All supplies enter the robot through one plate on the back of its connector box. The box has a milled rim of 330 x 150 with an opening of 282 x 102. Round it are eight M6 threads, in two rows of four, 102 apart along and 126 across. A 3 mm rubber gasket lies between.

The plate must hold:
- a 16-pole power socket: body 84 x 34 behind the plate, frame 115 x 44 in front, four M4 screws at 103 x 32
- a signal socket with an M20 x 1.5 thread
- a bus socket and an air inlet, both M16 x 1
- four push buttons, M16 x 1, in a row 34 apart, under a guard of 176 x 44 with two M5 screws 154 apart

Where they go is up to you. The plate gets splashed, and plugs are pulled by hand. 500 plates a year.

Everything behind the plate must fall inside the 282 x 102 opening, so the fittings go in two rows. The sockets and the air inlet lie 20 mm below the middle, with the power socket at one end. The buttons lie 30 mm above it. That leaves 6 mm between the guard and the power socket's frame.

The plate is flat S235, 5 mm thick, laser-cut and painted, with the rim's own outline. All fittings screw straight into it from the front, so no nuts have to be held inside the box. Five millimetres give the coarsest thread, M20 x 1.5, just over three turns, and the M16 x 1 threads five.

The power socket's body goes through a cut-out of 86 x 36, with 1 mm of room all round. The eight holes for the box's screws are 6.6 mm. After cutting, the small holes are drilled and tapped.

The part in CadQuery (millimetres):

```python
"""Socket plate."""

import cadquery as cq

CLEAR = {4: 4.5, 5: 5.5, 6: 6.6, 8: 9, 10: 11, 12: 13.5, 16: 17.5, 20: 22}
SOCKET_PLATE = (330, 150)
SOCKET_PLATE_T = 5
COVER_LAP = 24

POWER_SOCKET_AT, POWER_CUTOUT, POWER_SCREWS = (75, -20), (86, 36), (103, 32)  # size 16B bulkhead housing
SIGNAL_SOCKET_AT, BUS_SOCKET_AT, AIR_INLET_AT = ((x, -20) for x in (-110, -55, -15))
GUARD_AT = (-52, 30)
GUARD = (176, 44)


def socket_plate_blank():
    a, b = SOCKET_PLATE
    plate = (
        cq.Workplane("XY")
        .box(a, b, SOCKET_PLATE_T, centered=(True, True, False))
        .edges("|Z").fillet(10)
        .faces(">Z").workplane(origin=(0, 0, 0))
        .rarray((a - COVER_LAP) / 3, b - COVER_LAP, 4, 2)
        .hole(CLEAR[6])
    )
    cutout = (
        cq.Workplane("XY", origin=(*POWER_SOCKET_AT, 0))
        .box(*POWER_CUTOUT, 4 * SOCKET_PLATE_T)
        .edges("|Z").fillet(3)
    )
    return plate.cut(cutout)


blank = socket_plate_blank()

result = (
    blank
    .faces(">Z").workplane(origin=(*POWER_SOCKET_AT, 0))
    .rarray(*POWER_SCREWS, 2, 2).hole(4)
    .faces(">Z").workplane(origin=(0, 0, 0))
    .pushPoints([SIGNAL_SOCKET_AT]).hole(20)
    .faces(">Z").workplane(origin=(0, 0, 0))
    .pushPoints([BUS_SOCKET_AT, AIR_INLET_AT]).hole(16)
    .faces(">Z").workplane(origin=(*GUARD_AT, 0))
    .rarray(34, 1, 4, 1).hole(16)
    .faces(">Z").workplane(origin=(*GUARD_AT, 0))
    .rarray(GUARD[0] - 22, 1, 2, 1).hole(5)
)
```
